A tapered steel duct on a vacuum pump has to be water-cooled from outside, so that oil vapour condenses in it. Its axis is horizontal; distances are from the pump's vertical axis.
- The duct's outside narrows evenly from 113 mm diameter at 246 mm to 64 mm at 458 mm.
- The cooling should cover it from about 280 to 425 mm and touch it at many places, for good heat flow.
- At the wide end a 20 mm water tube crosses over the duct's top. It reaches out to 275 mm, and lies 56 to 76 mm above the duct's axis.
- At the narrow end a vertical tube's face stands at 445 mm.
- Water: 6 L/min at 4 bar, up to 60 °C. Both connections take fittings for 15 mm tube and need 45 mm of straight.
- No water joint along the duct.
- 200 a year.

A taper would normally need a bend radius that changes all the way. Instead the tube goes round in short straights, with every bend made on one die of 24 mm radius. Only the angle of the bends changes, from about 35° at the wide end, ten a turn, to 60° at the narrow one, six a turn.

Each straight is 22.5 mm long, one and a half tube diameters, which gives the bender something to clamp. The middle of each straight lies on the duct and is brazed there. The bends stand off by up to 3 mm.

The tube is annealed copper, 15 x 1.5, in a single length of nearly five turns at 30 mm pitch. Copper conducts well and water doesn't rust it.

At the wide end the coil leaves at the duct's side. Starting on top, it would run into the water tube there. Its first pass over the top comes at about 305 mm, more than 20 mm clear.

The winding stops there at 106° from the top, to leave room for the fitting. One straight more, to 71°, would bring the straight end up to 62 mm above the duct's axis, where its middle would pass about 9 mm from the water tube; a 15 mm compression fitting, about 24 mm across, needs 12. From 106° the straight end stops 27 mm above the axis, and the fitting clears the water tube.

The model, in FreeCAD:

```python
"""Cone coil. Z runs along the duct's axis, from 0 at the pump's vertical axis; +X is up on the pump."""

import FreeCAD as App
import Part
from FreeCAD import Vector
from math import atan, cos, degrees, radians, sin, tan

BRAZE_GAP = 0.1
FORE = [(246, 56.5), (458, 32)]  # z and radius of the cone's ends before they are notched
FORE_TUBE = 15
TUBE_WALL = 1.5
TAIL = 3  # in diameters: straight ends that leave the wall and take the water fittings
CONE_COIL, CONE_START = [(0, 275), (5, 425)], 110  # (turns, z), and the degrees from the top below which the winding stops at the wide end
CONE_DIE, CONE_GRIP = 24, 1.5 * FORE_TUBE  # one die, and between bends a straight to clamp, which is brazed to the cone


def polar(r, angle):
    return r * cos(radians(angle)), r * sin(radians(angle))


def between(table, x):
    """Reads a table of (x, value) along straight lines."""
    (x0, a), (x1, b) = next((pair for pair in zip(table, table[1:]) if x <= pair[1][0]), table[-2:])
    return a + (b - a) * (x - x0) / (x1 - x0)


def coil_point(stations, wall, d, angle):
    """Radius and height of the centre of a tube that lies on a wall of (z, radius)."""
    z, reach = between(stations, angle / 360), d / 2 + BRAZE_GAP
    return max(between(wall, z + dz) + dr for dr, dz in (polar(reach, lean) for lean in range(-15, 16))), z


def fillet_polyline(points, radius):
    """Wire of straights through the points, with an arc at each corner."""
    edges, start = [], points[0]
    for before, corner, after in zip(points, points[1:], points[2:]):
        back, ahead = (before - corner).normalize(), (after - corner).normalize()
        half = back.getAngle(ahead) / 2
        bend_start = corner + back * (radius / tan(half))
        bend_middle = corner + (back + ahead).normalize() * (radius / sin(half) - radius)
        bend_end = corner + ahead * (radius / tan(half))
        edges.append(Part.LineSegment(start, bend_start).toShape())
        edges.append(Part.Arc(bend_start, bend_middle, bend_end).toShape())
        start = bend_end
    edges.append(Part.LineSegment(start, points[-1]).toShape())
    return Part.Wire(edges)


def cone_coil_path():
    """Left-handed, with the middle of each straight on the cone."""
    def spot(angle, out=1):
        r, z = coil_point(CONE_COIL, FORE, FORE_TUBE, angle)
        return Vector(*polar(r * out, -angle), z)

    angle = 360 * CONE_COIL[-1][0]
    corners = [spot(angle) + Vector(*polar(TAIL * FORE_TUBE, -angle - 90), 0)]
    while angle > CONE_START:
        half = degrees(atan(CONE_GRIP / 2 / (coil_point(CONE_COIL, FORE, FORE_TUBE, angle)[0] - CONE_DIE)))
        corners.append(spot(angle - half, 1 / cos(radians(half))))
        angle -= 2 * half
    corners.append(spot(angle, 1.01) + Vector(*polar(TAIL * FORE_TUBE, 90 - angle), 0))
    return fillet_polyline(corners, CONE_DIE)


def sweep_circle(path, radius):
    first = path.Edges[0]
    start, direction = first.valueAt(first.FirstParameter), first.tangentAt(first.FirstParameter)
    profile = Part.Wire(Part.Circle(start, direction, radius).toShape())
    return path.makePipeShell([profile], True, False)


path = cone_coil_path()
piece = sweep_circle(path, FORE_TUBE / 2).cut(sweep_circle(path, FORE_TUBE / 2 - TUBE_WALL))

result = piece
Part.show(result)
```
